On the outside of a wagon tub's end wall sits a flat cloth pocket, 300 mm wide and 140 mm deep, for papers and spare leads. It needs a cover that hangs from the pocket's top edge over the opening and lifts with one hand. A binding will be sewn round its free edges. It sees dust, sun and the odd splash, and the tub folds with it in place. Five a year.

The cover must keep dust out of the opening yet stay limp enough to fold with the tub. I cut it from 1 mm coated polyester cloth: the coating sheds splashes, and there is no stiffener to crease.

It is 300 mm wide, the full width of the pocket, so no corner of the opening is left bare. It hangs 70 mm, half the pocket's depth. That is enough to stay down by its own weight, and the lower half of the pocket remains free to hold while the other hand lifts the flap.

The top edge is straight for the seam and lies 10 mm above the pocket's mouth, so the flap is 80 mm tall in all. Those 10 mm are sewn to the end wall just above the mouth. A flap that ended level with the mouth would have no cloth to sew to the wall: sewn to the pocket's lip, it would leave the mouth open to dust, and sewn through to the wall it would shut the pocket. The two lower corners have a 25 mm radius, because a binding can be sewn round a curve in one run, while a sharp corner would need a stop and a fold.

A laser cuts the outline and melts the edge as it goes, so the cloth doesn't fray before it is bound. The cloth's coating must be polyurethane, not PVC, which gives off hydrogen chloride under the laser; the model doesn't name a coating yet. No cutting die is needed for five pieces.

The part in CadQuery (millimetres):

```python
"""Pocket flap."""

import cadquery as cq

CLOTH = 1
GATE_POCKET = (300, 140)
GATE_POCKET_FLAP = 70
GATE_POCKET_SEAM = 10  # the strip above the pocket's mouth that is sewn to the wall

thickness = CLOTH

# Drawn down from the pocket's mouth, with its seam's strip above.
result = (
    cq.Workplane("XY")
    .center(0, (GATE_POCKET_FLAP - GATE_POCKET_SEAM) / 2)
    .rect(GATE_POCKET[0], GATE_POCKET_FLAP + GATE_POCKET_SEAM)
    .extrude(thickness)
    .edges("|Z")
    .edges(">Y")
    .fillet(25)
)
```
